This plate closes the front of a tracked tiller's frame and carries the oil tank and the pump and alternator bracket. We build 300 a year. Positions are x right of the centre line and y forward of the lift pivot, in mm.

It is welded on two steel rails, 60 wide at x = ±200, which end at y = 1500. A 3 mm grille stands on it, open to the rear at y = 1385. The grille's outer faces are at x = -293.5 and 333.5 and y = 1560, with 128 corner radii.

Tank bolts, M8: (-215, 1511) and (-15, 1441). Bracket bolts, M10: (255, 1420) and (255, 1495). All are worked from above only. Two 14 mm hoses pass down at (116, 1460) and (50, 1416).

The full tank weighs about 10 kg. Belts pull the bracket rearward with 300 N at 94 mm and 100 N at 284 mm above the plate. Mud and hosing are normal.

The belts decide the thickness. Their moment is 57 N m, and over bolts 75 mm apart it lifts one with about 750 N. That bolt sits 25 mm outside the rail's edge, so the plate sees 19 N m there. Spread over 50 mm, 6 mm plate reaches 63 MPa; 3 mm plate would reach 250 MPa and yield.

S235 welds readily to the rails, and a laser cuts the outline and every opening in one setting, with no bends. The edges follow the grille's outer faces. The 126 mm front corners stay within 1 mm of its own.

Since the bolts are worked from above, weld nuts go underneath: 10.5 mm holes locate the M8 nuts and 12.5 mm holes the M10 ones. All four places miss the rails. One window, 108 × 83 mm with rounded corners, passes both hoses with at least 11 mm around each.

The part in build123d (millimetres):

```python
"""Front deck."""

from build123d import *

DECK_THICK, DECK_Y = 6, 1385
PUMP = (1460, 350)
BRACKET_BOLTS = [(255, 1420), (255, 1495)]
TANK_AT = (-115, 1458)
TANK_SIZE = (160, 120, 330)
TANK_BOLTS = [(-TANK_SIZE[0] / 2 - 20, 53), (TANK_SIZE[0] / 2 + 20, -17)]
SKIN = 1.5
BODY_X = (-295, 335)
NOSE_Y = 1560
HOOD_ROUND = 130
WELD_NUT = {6: (8, 11, 5), 8: (10.5, 14, 6.5), 10: (12.5, 17, 8)}  # DIN 929: hole, across flats, height


def outline(points, plane=Plane.XY):
    """A polygon; a third number rounds that corner."""
    with BuildSketch() as sketch:
        Polygon(*[p[:2] for p in points], align=None)
        for p in points:
            if len(p) > 2:
                fillet(sketch.vertices().sort_by_distance((p[0], p[1], 0))[0], p[2])
    return sketch.sketch.moved(plane.location)


def window(x0, x1, y0, y1, radius, plane=Plane.XY):
    return outline([(x0, y0, radius), (x1, y0, radius), (x1, y1, radius), (x0, y1, radius)], plane)


def discs(diameter, centres=((0, 0),), plane=Plane.XY, bore=0):
    with BuildSketch() as sketch:
        with Locations(*centres):
            Circle(diameter / 2)
            if bore:
                Circle(bore / 2, mode=Mode.SUBTRACT)
    return sketch.sketch.moved(plane.location)


def holes(diameter, centres=((0, 0),), plane=Plane.XY, span=(-2000, 2000)):
    """Holes along the plane's normal, right through unless a span is given."""
    extrude(discs(diameter, centres, plane.offset(span[0])), span[1] - span[0], mode=Mode.SUBTRACT)


TANK_NUTS = [(TANK_AT[0] + x, TANK_AT[1] + y) for x, y in TANK_BOLTS]

left, right = BODY_X[0] + SKIN, BODY_X[1] - SKIN
with BuildPart() as deck:
    extrude(outline([(left, DECK_Y), (right, DECK_Y), (right, NOSE_Y, HOOD_ROUND - 4), (left, NOSE_Y, HOOD_ROUND - 4)]), DECK_THICK)
    holes(WELD_NUT[8][0], TANK_NUTS)
    holes(WELD_NUT[10][0], BRACKET_BOLTS)
    extrude(window(32, 140, DECK_Y + 10, PUMP[0] + 18, 12), DECK_THICK, mode=Mode.SUBTRACT)

result = deck.part
```
